Four small driven wheels carry most of a toy robot's weight, two on each foot's axle; at 60,000 robots that makes 240,000 a year. Each bears about 1.3 N, more when the toy is dropped, and turns at 200 rpm with up to 39 mN m if its partner loses grip.

Take the wheel's inner face as zero, counting outward.

- Axle: steel, with a knurled end 2.5 mm across that runs from 0 to 6.8 mm.
- Gear case: acetal. Its wall is at −0.2 mm, and the wheel runs against it when the axle floats.
- Tyre: soft rubber, 18.4 mm bore when free, 24 mm outside, 6.8 mm wide. It has no glue and must not creep off toward the case.
- The foot's shell closes at 9 mm.

Household floors, with dust and hair.

The inner face rubs on the gear case, so the wheel is acetal, which slides well on most things. On the case, which is acetal too, it wears faster and may squeak. It still needs no washer, as the load is light: if all 2.6 N on an axle's two wheels pushed sideways, the face's 300 mm² or more would bear under 0.01 MPa, at 0.22 m/s at most. It is injection moulded, with everything drawn along the axle.

The rim is 19 mm across, which stretches the 18.4 mm tyre by 0.6 mm and holds it by its own tension. A flange 21 mm across and 1 mm thick stops it on the case's side, and still stays 1.5 mm inside the tyre's tread, clear of the floor. The outer end is open and chamfered, so the tyre pushes on from there.

The bore is 2.42 mm, a press fit of 0.08 mm on the knurled end. It is blind and 6.8 mm deep: pressed home on the axle's end, the wheel keeps its 0.2 mm from the case without a gauge.

A solid wheel would sink as it cooled, so a 1.8 mm web joins the rim to a 6 mm hub. At 8 mm wide, it leaves 1 mm to the shell.

CAD program (CadQuery, mm):

```python
"""Wheel. Pressed on until the axle meets the floor of its bore. The tyre lies against its flange, and its back is the thrust face."""

import cadquery as cq

AXLE_END_D = 2.5
AXLE_L = 38
AXLE_GRIP = 0.08
RIM_D = 19
WHEEL_T = 8
WHEEL_W = 12.2


def turned(profile):
    """A revolved profile of (diameter, place), closed along the axis."""
    points = [(0, profile[0][1]), *[(d / 2, z) for d, z in profile], (0, profile[-1][1])]
    return cq.Workplane("XZ").polyline(points).close().revolve(360, (0, 0, 0), (0, 1, 0))


bore, depth = AXLE_END_D - AXLE_GRIP, AXLE_L / 2 - WHEEL_W
outside = turned([
    (RIM_D + 2.05, 0),
    (RIM_D + 2, 1),
    (RIM_D, 1),
    (RIM_D - 0.15, WHEEL_T - 0.5),
    (RIM_D - 1, WHEEL_T),
    (RIM_D - 3, WHEEL_T),
    (RIM_D - 3.3, 1.8),
    (6.2, 1.8),
    (6, WHEEL_T),
])

result = outside.cut(turned([(bore + 0.6, -1), (bore + 0.6, 0), (bore, 0.3), (bore, depth)]))
```
